A sprung hinge unfolds a satellite's solar panel once in orbit. This is its axle. Distances run along the axis from the outer face of the fork's first cheek.

- The fork's 8 mm bores lie at 0 to 7.9 and 59.1 to 67 mm. The pin must not turn in them; an M4 set screw at 63 mm is available.
- Between them a tongue swings 180° on dry bushes of 8 mm bore.
- A damper's rotor, with an 8 mm bore and a flat 3.2 mm from the axis, sits at 68.3 to 78.3 mm and may float 1.1 mm each way.
- Outside the first cheek some hinges carry a wheel on a dry bush, 12 mm bore and 12 mm long, which begins 1.5 mm from the cheek.
- The pin goes in from the first cheek's side and must be held endways.
- Damper torque is about 1 N m; the spring presses across the pin with about 40 N.
- Vacuum, no lubricant. Sixteen a year.

Everything on this axis is round except one flat, so the pin is turned from stainless 303 against the tailstock, and the flat is milled. Bare stainless needs no plating and suits dry bushes.

The shank is 7.96 mm, 0.04 mm under the bores, so it slides in by hand. Its head is 11.96 mm across and 12 mm long. It stops the pin at the first cheek and is also the journal for the wheel, so one pin serves every hinge. The wheel's bush overhangs the head by 1.5 mm; with the head's 0.5 mm chamfer, 10 of its 12 mm bear.

A single flat, 3.2 mm from the axis, runs from 60 mm to the end. The set screw bears on it at 63 mm and the damper's rotor is driven by it further out. One N m puts only about 14 MPa of shear in the flattened shank between them.

A groove 6 mm in diameter at 79.6 mm takes an E-clip. It leaves the damper its 1.1 mm of float and lies outside the torque path.

The part in build123d (millimetres):

```python
"""Hinge pin."""

from functools import cache
from build123d import *

FORK_HALF = 33.5
FORK_GAP = 25.6
TONGUE_HALF = 24.5
PIN_D = 8
PIN_PLAY = 0.04
CLIP_D = 6
PIN_HEAD_D = 12
PIN_HEAD_H = 12
HINGE_FLAT = 3.2
HINGE_SET_Y = 29.5
HINGE_FLOAT = FORK_GAP - TONGUE_HALF  # the tongue, and the damper with it, may float so far each way
DAMPER_T = 10
CUT = Mode.SUBTRACT


def block(x0, x1, y0, y1, z0, z1, mode=Mode.ADD):
    with Locations(((x0 + x1) / 2, (y0 + y1) / 2, (z0 + z1) / 2)):
        Box(abs(x1 - x0), abs(y1 - y0), abs(z1 - z0), mode=mode)


def turn(*profile, mode=Mode.ADD):
    """Revolves corners (radius, z) about z."""
    with BuildSketch(Plane.XZ, mode=Mode.PRIVATE) as section:
        Polygon(*profile, align=None)
    revolve(section.sketch, Axis.Z, mode=mode)


DAMPER_Y = FORK_HALF + HINGE_FLOAT + 0.2
CLIP_Z = FORK_HALF + DAMPER_Y + DAMPER_T + HINGE_FLOAT + 0.2
FLAT_START = FORK_HALF + HINGE_SET_Y - 3


@cache
def make_hinge_pin():
    r, head, end = (PIN_D - PIN_PLAY) / 2, (PIN_HEAD_D - PIN_PLAY) / 2, CLIP_Z + 3
    with BuildPart() as pin:
        turn((0, -PIN_HEAD_H), (head - 0.5, -PIN_HEAD_H), (head, 0.5 - PIN_HEAD_H), (head, 0), (r, 0), (r, CLIP_Z), (CLIP_D / 2, CLIP_Z), (CLIP_D / 2, CLIP_Z + 0.8), (r, CLIP_Z + 0.8), (r, end - 0.6), (r - 0.6, end), (0, end))
        block(HINGE_FLAT, PIN_D, -r, r, FLAT_START, end, CUT)  # for the set screw and the damper
    return pin.part


result = make_hinge_pin()
```
